Two of these plates, one above and one below a 12 mm square tube, carry a drone motor beyond the tube's end. Take the rotor axis as datum, with the tube toward −x: the tube ends at −20 mm, and M3 bolts pass through plates and tube at −25 and −65 mm. The motor is 28 mm across, has an 8 mm shaft collar and M3 screws on 16 or 19 mm circles, and lifts 10 N. Its leads go down into a 24 × 4 mm slot in the tube, centred at −44 mm. Spacers 12 mm long, under 7 mm washers, may join the two plates wherever they clear the motor. When the craft is folded, another motor's axis stands 25 mm along and 43 mm across from this one. A year's production takes 24,000.

At 24,000 a year from a plain outline, routing 1.5 mm phenolic sheet does the job without a forming tool. The plate is a keyhole: a head of 20.5 mm radius round the motor and a neck that tapers from 21 to 13 mm along the tube.

The neck is weakest at the −25 mm bolt, where 16.7 mm of width is left. If one plate took all the thrust, the stress there would be 10 × 25 / (16.7 × 1.5² / 6) = 40 MPa; the second plate shares it. Three ears at 20.5 mm radius take the spacers, and their 7 mm washers stay 3 mm clear of the motor. At 0° and ±100° the ears also pass the folded neighbour. Four short radial slots accept both screw circles, a 9 mm hole clears the shaft collar, and a 24 × 4 mm slot lies over the tube's.

The model, in CadQuery:

```python
"""Motor plate. Keyhole plate about the rotor axis, its neck toward -x."""

from math import cos, radians, sin
import cadquery as cq

sheet = 1.5
bolt_hole = 3.2
rotor_r = 350
neck_bolt_r = (285, 325)
head_r, ear_r, ear_angles = 20.5, 4, (0, 100, -100)
neck_from, neck_to, neck_end, neck_root = -70.5, -17.5, 13, 21
neck_corner, neck_blend, ear_blend = 5.5, 12, 8
neck_slot_x, neck_slot = -44, (24, 4)
shaft_relief = 9
motor_pitch = (16, 19)  # standard base of 22 mm stator outrunners, 4 x M3


def polar(r, angle):
    return r * cos(radians(angle)), r * sin(radians(angle))


ears = [polar(head_r, a) for a in ear_angles]

neck = (
    cq.Workplane("XY")
    .polyline([(neck_from, -neck_end / 2), (neck_to, -neck_root / 2), (neck_to, neck_root / 2), (neck_from, neck_end / 2)])
    .close()
    .extrude(sheet)
    .edges("|Z and <X")
    .fillet(neck_corner)
)
head = cq.Workplane("XY").circle(head_r).extrude(sheet)
lugs = cq.Workplane("XY").pushPoints(ears).circle(ear_r).extrude(sheet)

plate = neck.union(head).union(lugs)
plate = (
    plate.edges("|Z")
    .edges(cq.selectors.BoxSelector((-head_r, -head_r, 0), (-head_r / 2, head_r, sheet)))
    .fillet(neck_blend)
)
plate = (
    plate.edges("|Z")
    .edges(cq.selectors.BoxSelector((-head_r / 2, -head_r, 0), (head_r, head_r, sheet)))
    .fillet(ear_blend)
)

plate = (
    plate.faces(">Z")
    .workplane(origin=(0, 0, 0))
    .circle(shaft_relief / 2)
    .polarArray(sum(motor_pitch) / 4, 45, 360, 4)
    .slot2D((motor_pitch[1] - motor_pitch[0]) / 2 + bolt_hole, bolt_hole)
    .pushPoints([(neck_slot_x, 0)])
    .slot2D(*neck_slot)
    .cutThruAll()
    .pushPoints([(r - rotor_r, 0) for r in neck_bolt_r] + ears)
    .hole(bolt_hole)
)

result = plate
```
